At each end of a motor's stator, every tooth needs a part that carries the coil round the corner and keeps the wire off the steel. Radii are from the motor axis, heights from the stack's end face.

- Tooth: 4.2 mm wide, with a 5.7 mm tip from the bore out to radius 15.9 mm, but 2.6 mm and without the tip over the last 2.45 mm of the stack, where the slot's back also moves out from 23.6 to 24.4 mm.
- Slot paper, 0.18 mm thick, lies on both sides of the tooth.
- Coil: 0.53 mm wire between radii 16.2 and 23.3 mm, building up 1.6 mm inside and 3.5 mm outside.
- At the rear end only: two 1 mm terminal pins, 24.6 mm out along the tooth and 2.4 mm either side of its centre. The coil's ends wrap round them below a circuit board, which lies at height 5 mm between radii 15.5 and 26.2 mm.
- Bore 30 mm; resin rim 52.2 mm; next tooth at 30°.
- 200 V supply, up to 120 °C, must not feed a flame.
- 480,000 a year.

PBT-GF30 V0 insulates, resists flame and stays stiff when hot. The part is moulded in two plain halves that meet at the face lying on the stack.

Below that face, 0.8 mm skirts fill the space beside the narrowed tooth. They reach 2.3 mm down and grip it with 0.02 mm a side, so the part stays put before winding. The slot paper overlaps them, which lengthens the path from wire to steel.

The saddle is 1 mm high with 0.8 mm corners, so the wire bends gently. It is 4.56 mm wide, level with the paper on both sides. Cheeks 7.6 and 12 mm wide hold the layers at the coil's inner and outer ends.

Both cheeks rise to 5 mm, and at the rear end they carry the board. The outer one's two notches, 1.3 mm deep, let the wire out to the pins. Below them, 2.2 mm of each 0.99 mm hole grips its pin.

The model, in CadQuery:

```python
"""Tooth insulator. A saddle between two cheeks. Its skirts plug into the slots, and grip the tooth between them."""

import math

import cadquery as cq

STATOR_BORE = 30
STATOR_SHEET = 0.35
END_SHEETS = 7
TOOTH_W = 4.2
TIP_X = 15.9
YOKE_X = 23.6
SLOT_R = 0.4
SKIRT_T, SKIRT_L, SKIRT_TIGHT = 0.8, STATOR_SHEET * END_SHEETS - 0.15, 0.02  # liner and skirt overlap: 2.6 of creepage from wire to steel
LINER_T = 0.18
SADDLE_H = 1
SADDLE_R = 0.8
INSULATOR_H = 5
CHEEK_WS = (7.6, 12)
COIL_X = (16.2, 23.3)
PIN_X = 24.6
PIN_Y = 2.4
PIN_D = 1
PIN_DEPTH = 3.5
PIN_TIGHT = 0.01
WIRE_NOTCH_W, WIRE_NOTCH_H = 2.5, 1.3
POTTING_D = 52.2


def level(z):
    return cq.Workplane("XY", origin=(0, 0, z))


nose = STATOR_BORE / 2 + 0.1
saddle = (
    cq.Workplane("YZ", origin=(COIL_X[0] - 0.5, 0, 0))
    .center(0, SADDLE_H / 2)
    .rect(TOOTH_W + 2 * LINER_T, SADDLE_H)
    .extrude(COIL_X[1] - COIL_X[0] + 1)
    .edges("|X and >Z")
    .fillet(SADDLE_R)
)

cheek_r = POTTING_D / 2 - 0.1
cheek_y = CHEEK_WS[1] / 2
corner_x = math.sqrt(cheek_r**2 - cheek_y**2)
outer_cheek = (
    level(0)
    .moveTo(COIL_X[1], -cheek_y)
    .lineTo(corner_x, -cheek_y)
    .threePointArc((cheek_r, 0), (corner_x, cheek_y))
    .lineTo(COIL_X[1], cheek_y)
    .close()
    .extrude(INSULATOR_H, taper=0.6)
)
inner_cheek = (
    level(0)
    .center((nose + COIL_X[0]) / 2, 0)
    .rect(COIL_X[0] - nose, CHEEK_WS[0])
    .extrude(INSULATOR_H, taper=0.6)
)

grip, flank, back = TOOTH_W / 2 - SKIRT_T - SKIRT_TIGHT, TOOTH_W / 2, YOKE_X + SKIRT_T
near = cq.selectors.NearestToPointSelector
skirt = (
    level(0)
    .polyline([
        (nose, grip), (back, grip), (back, CHEEK_WS[1] / 2), (YOKE_X, CHEEK_WS[1] / 2), (YOKE_X, flank), (TIP_X, flank),
        (TIP_X, CHEEK_WS[0] / 2), (nose, CHEEK_WS[0] / 2),
    ])
    .close()
    .extrude(-SKIRT_L)
    .edges(
        near((back, grip, -SKIRT_L / 2))
        + near((YOKE_X, flank, -SKIRT_L / 2))
        + near((TIP_X, flank, -SKIRT_L / 2))
    )
    .fillet(SLOT_R)
)

pins = [(PIN_X, PIN_Y), (PIN_X, -PIN_Y)]
wire_notches = (
    level(INSULATOR_H - WIRE_NOTCH_H)
    .pushPoints(pins)
    .rect(4, WIRE_NOTCH_W)
    .extrude(WIRE_NOTCH_H, taper=-2)
)
pin_holes = (
    level(INSULATOR_H)
    .pushPoints(pins)
    .circle((PIN_D - PIN_TIGHT) / 2)
    .extrude(-PIN_DEPTH)
)

result = (
    saddle
    .union(outer_cheek)
    .union(inner_cheek)
    .union(skirt)
    .union(skirt.mirror("XZ"))
    .cut(wire_notches)
    .cut(pin_holes)
)
```
